The battery of a remote-controlled carrier needs a fixed place on the hull's flat steel floor. The pack weighs 30 kg and measures 440 mm across the vehicle by 240 mm along it. Its edges are rounded by 6 mm, and it stands on a 5 mm rubber pad. Two straps hold it down and keep it from moving sideways. Your piece must locate it fore and aft, and take 300 N that way when the carrier stops hard.

From the pack's middle, a bulkhead stands 130 mm to the rear. Nut posts, 20 mm thick, stand 245 mm to either side. The pack is lifted straight out for service, by hand. The hull is closed and dry, but may collect dew. Your piece stays in the hull for good. One per carrier, 100 a year.

Only two edges need a stop, so this is a flat sheet with two lips folded up, laser-cut from 2 mm mild steel and bent. The ends stay open, since the straps hold the pack there. The tray is welded to the floor and powder-coated.

It is as wide as the pack, 440 mm, which ends 15 mm short of the nut posts. Between the lips there are 244 mm for a 240 mm pack, so it drops in with 2 mm on each side. Outside, the tray reaches 124 mm from the middle and clears the bulkhead by 6.

The lips are 30 mm high. Sheet, pad and rounded edge use up the first 13 mm, and the rest bears on the pack's flat side. With 300 N at the very top of a lip, the bend sees 300 × 26 / (440 × 2² / 6) = 27 MPa.

The part in CadQuery (millimetres):

```python
"""Battery tray."""

import cadquery as cq

BATTERY = (440, 240, 255)
SHEET_T = 2
SHEET_R = 2
TRAY_LIP = 30

width = BATTERY[1] + 2 * 4

inside = (
    cq.Workplane("XY", origin=(0, 0, SHEET_T))
    .box(BATTERY[0], width - 2 * SHEET_T, TRAY_LIP, centered=(True, True, False))
    .edges("|X")
    .edges("<Z")
    .fillet(SHEET_R)
)

result = (
    cq.Workplane("XY")
    .box(BATTERY[0], width, TRAY_LIP, centered=(True, True, False))
    .edges("|X")
    .edges("<Z")
    .fillet(SHEET_R + SHEET_T)
    .cut(inside)
)
```
